In this vessel an ultrasonic module turns dilute peroxide into mist, and a fan blows it out through the lid. Heights are from the deck it stands on, y from the mast's axis, ahead positive.

The module is 70 × 200 × 32, centred at (-24, -30), with its underside at 7. Liquid stands 30 above it. The robot brakes at 2 m/s² and climbs 8 degrees, and no wave may reach the fan. What splashes over must drain separately. Two slosh plates, 3 thick and 124 wide, hang from the lid across the liquid at y = -11 and 27. They reach down to 7 beside the module and to 41 above it.

Lid posts, 9.5 thick, stand at x = ±86. The lid's underside is at 126.7, on foam 12 wide that should be squeezed to 6.7. The foam's opening is 128 × 258, centred at y = -6. The 92 mm fan sits upright at y = 138, its centre at 58, with four M4 blind nuts (6 mm holes) on 82.5 square. Drain fittings with 18 mm pilots weld in from below at (30, 52) and (54, 116).

Make 200 a year; leaks are not acceptable.

Leaks decide the process: a rotomoulded body comes in one piece, so the drain fitting's is the only weld below the liquid. HDPE bears peroxide, and the pilots weld to it. The wall is 4.

The posts leave 162.5 between them, so the body is 160 wide and they also locate it. It runs from y = -150 to 138 and is 120 high, which leaves the foam its 6.7.

A folded weir splits it into a wet basin, 218 long inside, and an air well at the fan. Braking lifts the liquid at the basin's end by 109 × 2 / 9.81 = 22, and a ramp by 15. The two do not add up, since the brakes pull no harder downhill. The crest is at 103, 34 over the liquid. That is enough for steady braking, but brakes that grip at once can swing free liquid to nearly twice the 22, about 44, and so over the crest. The weir therefore relies on the slosh plates, which bar two thirds of the wet section beside and above the module. How high the liquid still swings must be tried in a filled basin before the mould is made. Each part has its own drain hole.

But for the fold's taper the profile is constant across the width, so the mould parts down the middle and opens sideways, and the fold makes no undercut. HDPE shrinks onto the mould's rib in the fold, 80 deep from each side, and parallel walls would grip it all the way out. The fold therefore tapers by 1 degree a side, from 18 wide at the body's sides to 15.2 in the middle. Two radii of 8 would need 16 there, so those at its top are 7.

The mouth is milled to 128 × 258. It leaves a rim at least 15 wide, with its outer edge rounded, so at least 7 of the foam's 12 lie on the flat. An 86 mm port faces the fan.

The part in FreeCAD (millimetres):

```python
"""Chamber."""

import FreeCAD as App
import Part
from FreeCAD import Vector

EDGE_R = 6  # formed edges
ROTO_WALL = 4
CHAMBER_W, CHAMBER_H, CHAMBER_Y, CHAMBER_R = 160, 120, (-150, 138), 8
HOOD_Y = sum(CHAMBER_Y) / 2
WEIR_Y, WEIR_H = (76, 94), 99  # its crest stands 34 over the liquid, which 2 m/s2 lift by 22
FOLD_LEAN, FOLD_R = 1.4, 7  # each wall of the weir's fold leans in so far from the body's side to its middle, a draft of 1 degree; radius at the fold's top
MOUTH_W, MOUTH_L, MOUTH_R = 128, 258, 12
FAN_HOLES = 82.5
FAN_UP = 58
FAN_PORT = 86
RIVET_NUT_D = 6
DRAIN_AT = (30, 52)
OVERFLOW_AT = (54, 116)
BOSS_PILOT = 18


def grid(at, pitch):
    """The corners of a rectangle of holes about a point; a pitch of 0 gives a pair."""
    return sorted({(at[0] + i * pitch[0] / 2, at[1] + j * pitch[1] / 2) for i in (-1, 1) for j in (-1, 1)})


FAN_NUTS = grid((0, FAN_UP), (FAN_HOLES, FAN_HOLES))


def chamber_body(inset=0):
    """A wet basin behind and an air well ahead, with a weir between them. What comes over the weir runs off through the well's floor."""
    back, front, low, top = CHAMBER_Y[0] + inset, CHAMBER_Y[1] - inset, inset, CHAMBER_H - inset
    a, b, weir = WEIR_Y[0] - inset, WEIR_Y[1] + inset, WEIR_H + inset
    out, hollow = CHAMBER_R - inset, FOLD_R + inset
    # the half that one side of the mould forms, then its mirror image
    half = Part.makeBox(CHAMBER_W / 2 - inset, front - back, top - low, Vector(0, back, low))
    half = half.makeFillet(out, [e for e in half.Edges if e.BoundBox.XLength > 1])
    corners = [(0, a + FOLD_LEAN), (CHAMBER_W, a - FOLD_LEAN), (CHAMBER_W, b + FOLD_LEAN), (0, b - FOLD_LEAN)]
    fold = Part.Face(Part.makePolygon([Vector(x, y, -weir) for x, y in corners + corners[:1]]))
    half = half.cut(fold.extrude(Vector(0, 0, 2 * weir)))
    for z, radius in ((low, out), (weir, hollow)):  # the fold's leaning edges, at its foot and its top
        half = half.makeFillet(radius, [e for e in half.Edges if abs(e.CenterOfMass.z - z) < 0.01 and min(e.BoundBox.XLength, e.BoundBox.YLength) > 1])
    side = max(half.Faces, key=lambda f: f.CenterOfMass.x)
    half = half.makeFillet(EDGE_R - inset, side.Edges)
    return half.fuse(half.mirror(Vector(0, 0, 0), Vector(1, 0, 0))).removeSplitter()


part = chamber_body().cut(chamber_body(ROTO_WALL))

mouth = Part.makeBox(MOUTH_W, MOUTH_L, ROTO_WALL + 1, Vector(-MOUTH_W / 2, HOOD_Y - MOUTH_L / 2, CHAMBER_H - ROTO_WALL - 1))
mouth = mouth.makeFillet(MOUTH_R, [e for e in mouth.Edges if e.BoundBox.ZLength > 1])
part = part.cut(mouth)

for x, z, diameter in [(0, FAN_UP, FAN_PORT)] + [(x, z, RIVET_NUT_D) for x, z in FAN_NUTS]:
    part = part.cut(Part.makeCylinder(diameter / 2, ROTO_WALL + 1, Vector(x, CHAMBER_Y[1], z), Vector(0, -1, 0)))

for x, y in (DRAIN_AT, OVERFLOW_AT):
    part = part.cut(Part.makeCylinder(BOSS_PILOT / 2, 3 * ROTO_WALL, Vector(x, y, -1.5 * ROTO_WALL)))

result = part
Part.show(result)
```
